- Lies behind the lower edge of a vanity's doors and drawer fronts, and holds up the front edges of two dividers and the floor board.
- Datum: middle of the width, underside of the cabinet, plane where the door stops touch; y to the rear.
- Legs: inner faces at x ±559, rear faces at y 21.
- Floor board 15 thick, front edge at y 21, z 0 to 15.
- Dividers 15 thick, centred at x ±285.25, rest on top.
- Lowest drawers pass at z 47.5.
- Load: about 40 N from each divider, the share that the glued back and top rails leave; sag under 1 mm.
- Painted; steam and splashes.
- 2,000 a year.

Drawers set the height: 45 mm leaves 2.5 under the lowest one. The thickness is 21, which fills the space from the door stops to the floor board and ends flush with the back of the legs.

In beech, 1,118 long, this section sags about 0.9 mm under 40 N at each divider. Laid flat, 21 high, it would sag about 4 mm.

Each end has two 8 mm dowels, 20 apart, so the rail can't turn in its joint. Four 6 mm dowels join the floor board. Their holes are 10 deep, just under half the thickness, and lie 7.5 above the lower edge, on the board's centre line.

The long edges have a 2 mm radius for the paint. It is a planed length with bored holes, and needs no routing.

The model, in FreeCAD:

```python
"""Front bottom rail. Carries the dividers and the floor's front edge.

The origin is the middle of the rail: x 0, y 10.5, z 22.5 from the brief's datum.
"""

import FreeCAD as App
import Part
from FreeCAD import Vector

WIDTH = 1200
DEPTH = 470
LEG = 41
EASE = 2  # radius on the long edges of legs and rails
BOARD = 15
SILL_H = 45
FRONT_T = 17
BUMPER_H = 3
PIN_D = 6
PIN_IN = 9
DOWEL_D, DOWEL_L, DOWEL_PITCH = 8, 35, 20  # dowels of rails and aprons
SPARE = 1  # a hole is this much deeper than what goes into it
SHELF_PINS = (-480, -160, 160, 480)
IN_X, IN_Y = WIDTH / 2 - LEG, DEPTH / 2 - LEG  # inner faces of the legs
FRONT_Y = FRONT_T - DEPTH / 2  # back of the fronts
CASE_FRONT = FRONT_Y + BUMPER_H
SILL_T = -IN_Y - CASE_FRONT  # the bottom rail is flush with the legs behind


def dowel_row(middle, height):
    """The heights of the dowels in the end of a rail."""
    count = height // DOWEL_PITCH
    return [middle + (k - (count - 1) / 2) * DOWEL_PITCH for k in range(count)]


def make_rail(length, height, thickness):
    """A rail on edge along x, with dowel holes in each end."""
    corner = Vector(-length / 2, -thickness / 2, -height / 2)
    rail = Part.makeBox(length, thickness, height, corner)
    rail = rail.makeFillet(EASE, [e for e in rail.Edges if e.BoundBox.XLength > length / 2])
    holes = [
        Part.makeCylinder(
            DOWEL_D / 2,
            DOWEL_L / 2 + SPARE,
            Vector(end * length / 2, 0, z),
            Vector(-end, 0, 0),
        )
        for end in (-1, 1)
        for z in dowel_row(0, height)
    ]
    return rail.cut(holes)


pin_holes = [
    Part.makeCylinder(
        PIN_D / 2,
        PIN_IN + SPARE,
        Vector(x, SILL_T / 2, (BOARD - SILL_H) / 2),
        Vector(0, -1, 0),
    )
    for x in SHELF_PINS
]
rail = make_rail(2 * IN_X, SILL_H, SILL_T).cut(pin_holes)

result = rail
Part.show(result)
```
